Design the removable top cover of a benchtop chiller. It hides the electrics and lets the filler through. In mm: x from the cabinet's middle, y back from its front, z up from the bench.

- Outline flush with the cabinet: x = ±140, y = 0 to 385, top at z = 495. The side panels end at z = 460.
- No screws in front. Two upright hooks, 1.2 thick, stand at x = -119.6 and 87.6. Their stems span y = 11 to 21; their noses reach back to y = 26, with undersides at z = 462.9.
- Between the hooks, a handhold's lip rises at y = 13 to z = 479. It takes the lifting force, not the cover.
- The rear panel's outer face is at y = 383.8, with M4 threads at (±117, z = 467).
- Coolant ports of 17 diameter stick out backwards at x = -49 and -88, z = 477.
- A filler collar, 41.2 in diameter with a 64 flange, drops in at (0, 338).
- The electrics carry 115 V mains. An earth lead from the rear panel comes to the cover's underside at (110, 300), for an M4 stud.
- Wiped with a damp cloth; 1,500 a year.

With screws only at the back, the front edge has to hook itself down and still come free for service.

The cover is a tray of 1.21 mm DC01 steel, laser cut, bent and powder coated against damp. Its walls are 34 mm deep and meet at the corners with a 0.2 mm gap, so they need no welding.

The front wall turns in at the bottom. An opening there, from y = 5.3 to 21.7, is 16.4 mm long and lets the 15 mm hooks and the handhold's lip through. The cover is lowered about 5 mm too far back, then pushed forward. A tongue behind the opening then overlaps each nose by 4.3 mm, 0.7 mm below it.

The rear wall is notched 208 mm wide, open at the bottom, so that the cover lifts past the ports. The notch ends 2 mm above them. The ears left at both ends take the screws.

The filler hole is 48 mm. The collar's flange covers its edge by 8 mm all round.

Screws through powder coat are no sure earth: with them alone, a loose mains wire could make the cover live. So an M4 x 10 stud is welded under the top at (110, 300) before coating, and its thread and seat are masked to stay bare for the earth lead.

The model, in CadQuery:

```python
"""Lid."""

import cadquery as cq

LEFT, RIGHT = -1, 1
T = 1.21  # 18 gauge
RELIEF = 2 * T + 0.5
HALF, DEPTH, TOP = 140, 385, 495
LID_BOTTOM = 461
LID_NOTCH_X, LID_NOTCH_Z, LID_RETURN = 104, 487.5, 30
HOOK_Y = 11
HOOK_STEM = 10
HOOK_NOSE = 5
HOOK_PLAY = 0.7
REAR_Y = DEPTH - T
FRONT_X = {LEFT: -119, RIGHT: 87}
FILLER_Y = 338
FILLER_HOLE = 48
CLEAR = 4.5
LID_FIX = [(x, 467) for x in (-117, 117)]
EARTH_AT = (110, 300)
EARTH_STUD = [(5.5, 0.8), (4, 10)]  # M4 x 10 weld stud: diameter and reach of flange and thread


def block(xs, ys, zs):
    size = [max(span) - min(span) for span in (xs, ys, zs)]
    return cq.Workplane("XY").box(*size, centered=False).translate((min(xs), min(ys), min(zs)))


TAB_X = (FRONT_X[LEFT] - T, FRONT_X[RIGHT] + T)

# top, front and rear, with the return under the front
xs = (RELIEF - HALF, HALF - RELIEF)
lid = (
    block(xs, (0, DEPTH), (LID_BOTTOM, TOP)).edges("|X and (>Z or <Y)").fillet(2 * T)
    .cut(block(xs, (T, REAR_Y), (LID_BOTTOM + T, TOP - T)).edges("|X and (>Z or <Y)").fillet(T))
    .cut(block(xs, (LID_RETURN, REAR_Y), (LID_BOTTOM, LID_BOTTOM + 2 * T)))
)

# top and sides
ys = (RELIEF, DEPTH - RELIEF)
lid = lid.union(
    block((-HALF, HALF), ys, (LID_BOTTOM, TOP)).edges("|Y and >Z").fillet(2 * T)
    .cut(block((T - HALF, HALF - T), ys, (LID_BOTTOM, TOP - T)).edges("|Y and >Z").fillet(T))
)

for side in (LEFT, RIGHT):  # the corners close to a hair's gap and are not welded
    lid = lid.union(block((side * HALF, side * (HALF - T)), (0, DEPTH), (LID_BOTTOM, TOP - 2 * T)))

zs, behind = (LID_BOTTOM, LID_BOTTOM + T), HOOK_Y + HOOK_STEM + HOOK_PLAY  # the return gives way to the grip, but for a tongue under each hook
lid = lid.cut(block((TAB_X[0] - HOOK_PLAY, TAB_X[1] + HOOK_PLAY), (HOOK_Y - HOOK_NOSE - HOOK_PLAY, behind), zs))
lid = lid.cut(block((FRONT_X[LEFT] + 4, FRONT_X[RIGHT] - 4), (behind, LID_RETURN), zs))

for y, z in ((0, LID_BOTTOM + 2 * T), (REAR_Y, LID_BOTTOM)):
    lid = lid.union(block((T + 0.2 - HALF, HALF - T - 0.2), (y, y + T), (z, TOP - 2 * T)))

# rear notch
lid = lid.cut(
    block((-LID_NOTCH_X, LID_NOTCH_X), (REAR_Y, DEPTH), (LID_NOTCH_Z - 80, LID_NOTCH_Z)).edges("|Y").fillet(2)
)

# filler and fixing holes
lid = lid.cut(cq.Workplane("XY", origin=(0, FILLER_Y, TOP)).circle(FILLER_HOLE / 2).extrude(-2 * T))
lid = lid.cut(cq.Workplane("XZ", origin=(0, REAR_Y, 0)).pushPoints(LID_FIX).circle(CLEAR / 2).extrude(-2 * T))

# earth stud, welded on before coating; mask its thread and seat
for d, reach in EARTH_STUD:
    lid = lid.union(cq.Workplane("XY", origin=(*EARTH_AT, TOP - T)).circle(d / 2).extrude(-reach))

result = lid
```
